Under a pile of 100 tennis balls (65.4 to 68.6 mm), this rotor must drop one ball every 1.8 to 8 s, at no more than 8.3 rpm. It turns in a round well of 110 mm radius and 58 mm depth. From the well's floor and axis: the drop hole is 76 mm wide and runs from 24.5 to 108 mm out; a sensor looks up at 62.5 mm; a fixed plate over the hole starts 42 mm out, almost 69 mm up, and rises outward. An 8 mm shaft with a flat 3 mm from its axis ends 12.5 mm up, with an M4 thread in its end and a 3 × 20 mm cross pin at 4.3 mm. Round the shaft, on the floor, lies a nylon thrust washer, 16 mm across and 1.6 mm thick. Below the hole a chute leads balls outward. The rotor also carries an upright stirring spring, 12 mm across, of 1.6 mm wire. A jam brings 7 N m.

One ball in 1.8 s at 8.3 rpm means four pockets. They are 74 mm wide, 5.4 mm more than the largest ball, and centred 62.5 mm out, over the sensor. Their mouths flare to 83 mm to catch balls.

It is moulded in PA6-GF30, which is stiff and wears well. The shape is a 3 mm top plate with thin pocket walls below, so it stays light. It is 216 mm across, 2 mm clear of the well. The pockets' lower edges rise from 3 to 14 mm toward the outside, so that a ball can leave outward into the chute.

A jam's 7 N m would overload plastic on a small flat. The cross pin therefore drives two moulded webs: about 470 N each, if it bears 7.5 mm out. An M4 screw in a central cup holds the disc down.

Four 9 mm ribs between the pockets stir the pile and pass under the fixed plate. The spring grips a 9.1 mm peg, 27 mm out, inside the plate's tip.

The part in build123d (millimetres):

```python
"""Feed disc."""

import math
from build123d import *

CLEAR = {3: 3.4, 4: 4.5, 5: 5.5, 6: 6.6}  # ISO 273 clearance holes
WALL = 3  # mouldings
SHELL_WALL = 3.5
DISC_R, DISC_H, DISC_WALL, RIB_H, CROWN_H = 108, 57, 2.5, 9, 19
POCKETS, POCKET_D, POCKET_PCD = 4, 74, 125
POCKET_FOOT, RELIEF_R, RELIEF_SLOPE = 3, 72, 20  # the pockets' lower edges rise outward, where the chute leads the ball out under them
DRIVE_PIN, DRIVE_PIN_Z = (3, 20), 4.3
STIRRER_R = 27
STIRRER_D = 12
STIRRER_WIRE = 1.6
PEG_H, PEG_GRIP = 12, 0.15  # the coils open by this much a side as the stirrer is twisted on
GEAR_SHAFT = (8, 3)
FEED_SHAFT_L = 16
Z = Vector(0, 0, 1)


def polar(r, angle):
    return r * math.cos(math.radians(angle)), r * math.sin(math.radians(angle))


def tan(angle):
    return math.tan(math.radians(angle))


def ring(diameter, count, start=45):
    return [Pos(*polar(diameter / 2, start + k * 360 / count)) for k in range(count)]


def shape(*corners):
    """A face through corners (x, y) or (x, y, radius)."""
    with BuildSketch(mode=Mode.PRIVATE) as sketch:
        Polygon(*(c[:2] for c in corners), align=None)
        for *at, radius in (c for c in corners if len(c) == 3 and c[2]):
            fillet(sketch.vertices().sort_by_distance((*at, 0))[0], radius)
    face = sketch.sketch_local.face()
    return face if face.normal_at().Z > 0 else -face


def turned(*corners):
    """A solid of revolution about z through corners (r, z) or (r, z, radius)."""
    return Solid.revolve(Plane.XZ * shape(*corners), 360, Axis.Z)


def drafted(width, height, radius, depth, draft):
    """A rounded block that stands on z = 0 and widens by draft as it rises."""
    grow = depth * tan(draft)
    with BuildPart(mode=Mode.PRIVATE) as block:
        with BuildSketch():
            RectangleRounded(width, height, radius)
        with BuildSketch(Plane.XY.offset(depth)):
            RectangleRounded(width + 2 * grow, height + 2 * grow, radius + grow)
        loft(ruled=True)
    return block.part.solid()


def d_shaft(size, z0, z1, play=0):
    """A motor shaft's flatted end; the flat faces -x."""
    diameter, flat = size
    with BuildPart(mode=Mode.PRIVATE) as shaft:
        with BuildSketch(Plane.XY.offset(z0)):
            Circle(diameter / 2 + play)
            with Locations((-flat - play, 0)):
                Rectangle(diameter, diameter, align=(Align.MAX, Align.CENTER), mode=Mode.SUBTRACT)
        extrude(amount=z1 - z0)
    return shaft.part


def pocket_relief():
    return turned((RELIEF_R, 0), (DISC_R, 0), (DISC_R, POCKET_FOOT + (DISC_R - RELIEF_R) * tan(RELIEF_SLOPE)), (RELIEF_R, POCKET_FOOT))


under, r, seat, crown = DISC_H - WALL, POCKET_D / 2, FEED_SHAFT_L - SHELL_WALL, DISC_H + CROWN_H
foot, slot = 1.9, DRIVE_PIN[0] + 0.2
with BuildPart() as disc:
    add(turned((0, foot), (7, foot), (9, under), (DISC_R, under), (DISC_R, DISC_H, 1), (9.6, DISC_H), (9.2, crown, 1), (0, crown)))
    with Locations(*ring(POCKET_PCD, POCKETS, 0)):
        add(turned((0, POCKET_FOOT), (r + DISC_WALL, POCKET_FOOT), (r + DISC_WALL + 0.9, under - 4), (r + DISC_WALL + 2.9, under), (0, under)))
    add(pocket_relief(), mode=Mode.SUBTRACT)
    # the shaft's cross pin drives these two webs
    add([Pos(side * (slot + 2.4) / 2, 0, foot) * drafted(2.4, DRIVE_PIN[1] + 2, 0.5, under - foot, 0.6) for side in (1, -1)])
    add(Pos(0, 0, foot) * drafted(slot + 0.02, DRIVE_PIN[1] - 2, 0.5, DRIVE_PIN_Z + 2 - foot, -0.6), mode=Mode.SUBTRACT)
    # stirring ribs between the pockets; they pass under the fixed plate
    with BuildPart(mode=Mode.PRIVATE) as rib:
        with BuildSketch(Plane.XY.offset(DISC_H)):
            with Locations(((DISC_R + 3) / 2, 0)):
                Rectangle(DISC_R - 11, 2.6)
        extrude(amount=RIB_H, taper=1)
        split(bisect_by=Plane((DISC_R, 0, DISC_H + 4), z_dir=Z.rotate(Axis.Y, 10)), keep=Keep.BOTTOM)
    with PolarLocations(0, POCKETS, 45):
        add(rib.part)
    with Locations(Pos(*polar(STIRRER_R, 45))):
        peg = STIRRER_D / 2 - STIRRER_WIRE
        add(turned((0, under), (peg + 0.6, under), (peg + 0.4, crown), (peg + PEG_GRIP, crown), (peg + PEG_GRIP, crown + PEG_H, 0.8), (0, crown + PEG_H)))
        add(turned((0, under), (2.5, under), (2.1, crown + PEG_H - 2), (0, crown + PEG_H - 2)), mode=Mode.SUBTRACT)
    with Locations(*ring(POCKET_PCD, POCKETS, 0)):
        add(turned((0, 0), (r, 0), (r + 0.9, under - 1), (r + 4.4, DISC_H), (0, DISC_H)), mode=Mode.SUBTRACT)
    add(d_shaft(GEAR_SHAFT, 0, seat, 0.1), mode=Mode.SUBTRACT)
    add(turned((0, 0), (CLEAR[4] / 2, 0), (CLEAR[4] / 2, seat + WALL), (5, seat + WALL), (6.8, crown), (0, crown)), mode=Mode.SUBTRACT)

result = disc.part
```
